Where a robot's cable trunk leaves the hollow swing axis it must be held on that axis, and a conduit that branches off must be held beside the turret.

- Datum: swing axis at the deck's top face; X forward, Y left, Z up. The deck ends at R118.
- The deck offers two M6 threads, at (0, −52) and (0, −92).
- The trunk clamp is centred at Z82. Its flat back lies 24 from the axis, toward −Y, and takes two M5 screws at X±17 from behind.
- The conduit clamp hangs with its top at Z0. Its two M5 screws come from below at (21, −196) and (55, −196), and need threads.
- Allow 50 N at either clamp.
- Coolant splashes it. 1,500 a year.

Both clamps can hang on one angle of 5 mm S235, laser-cut and bent once, with no tooling to pay for.

The upright is 46 mm wide and 92 mm high, with its outer face 24 mm from the swing axis, so the trunk stays centred. The foot runs 184 mm out over the deck's edge and ends in a side tab, 24 mm wide, with two tapped M5 holes for the hanging clamp.

The conduit clamp's centre is 104 mm beyond the outer deck screw. At that screw's hole, 50 × 104 / (39.4 × 5² / 6) = 32 MPa, far below yield. The upright's root sees less.

The bend has an inner radius of one thickness, and the upright's top corners are rounded by 5 mm. Tumbling and a powder coat deal with edges and coolant.

CAD program (FreeCAD, mm):

```python
"""Turret bracket.

The origin is the foot of the upright's outer face, at (0, -24, 0) from the swing axis on the deck.
X runs out along the foot, which is the datum's -Y; Y is the datum's X, and Z is up in both.
"""

import math
import FreeCAD as App
import Part
from FreeCAD import Vector

CLEAR = {5: 5.5, 6: 6.6}
CLAMP_SPAN = 34
CLAMP_AXIS = 24
RISERS = (66, 96)
SWING_CLAMP = RISERS[0] + 16
BRACKET_SCREWS = [(0, -52), (0, -92)]
LOOP_CLAMP, FOOT_HALF, TAB_HALF = (38, -196), 23, 12
LOOP_TAB = (-LOOP_CLAMP[1] - CLAMP_AXIS, LOOP_CLAMP[0])
CLAMP_SCREWS = (-CLAMP_SPAN / 2, CLAMP_SPAN / 2)
TURRET_FOOT = [(LOOP_TAB[0] + TAB_HALF, -FOOT_HALF), (LOOP_TAB[0] + TAB_HALF, LOOP_TAB[1] + FOOT_HALF),
               (LOOP_TAB[0] - TAB_HALF, LOOP_TAB[1] + FOOT_HALF), (LOOP_TAB[0] - TAB_HALF, FOOT_HALF)]
BRACKET_CORNER = 5

t, half, height = 5, FOOT_HALF, SWING_CLAMP + 10


def bend_arc(r, start, end):
    """A quarter arc of the bend between the upright and the foot."""
    middle = 2 * t - r * math.sqrt(0.5)
    return Part.Arc(start, Vector(middle, -half, middle), end).toShape()


# upright and bend
outer_top, outer_side = Vector(0, -half, height), Vector(0, -half, 2 * t)
outer_foot, inner_foot = Vector(2 * t, -half, 0), Vector(2 * t, -half, t)
inner_side, inner_top = Vector(t, -half, 2 * t), Vector(t, -half, height)
profile = Part.Wire([
    Part.makeLine(outer_top, outer_side),
    bend_arc(2 * t, outer_side, outer_foot),
    Part.makeLine(outer_foot, inner_foot),
    bend_arc(t, inner_foot, inner_side),
    Part.makeLine(inner_side, inner_top),
    Part.makeLine(inner_top, outer_top),
])
upright = Part.Face(profile).extrude(Vector(0, 2 * half, 0))

# foot with the tab of the loop clamp
corners = [(2 * t, -half), *TURRET_FOOT, (2 * t, half)]
outline = Part.makePolygon([Vector(x, y, 0) for x, y in corners + corners[:1]])
foot = Part.Face(outline).extrude(Vector(0, 0, t))

bracket = upright.fuse(foot).removeSplitter()

# top corners of the upright
top_corners = [e for e in bracket.Edges
               if abs(e.CenterOfMass.z - height) < 1e-3 and abs(abs(e.CenterOfMass.y) - half) < 1e-3]
bracket = bracket.makeFillet(BRACKET_CORNER, top_corners)

# foot holes, foot threads and upright holes
holes = [Part.makeCylinder(CLEAR[6] / 2, t + 2, Vector(-y - CLAMP_AXIS, x, -1)) for x, y in BRACKET_SCREWS]
holes += [Part.makeCylinder(5 / 2, t + 2, Vector(LOOP_TAB[0], LOOP_TAB[1] + v, -1)) for v in CLAMP_SCREWS]
holes += [Part.makeCylinder(CLEAR[5] / 2, t + 2, Vector(-1, y, SWING_CLAMP), Vector(1, 0, 0)) for y in CLAMP_SCREWS]

result = bracket.cut(holes)
Part.show(result)
```
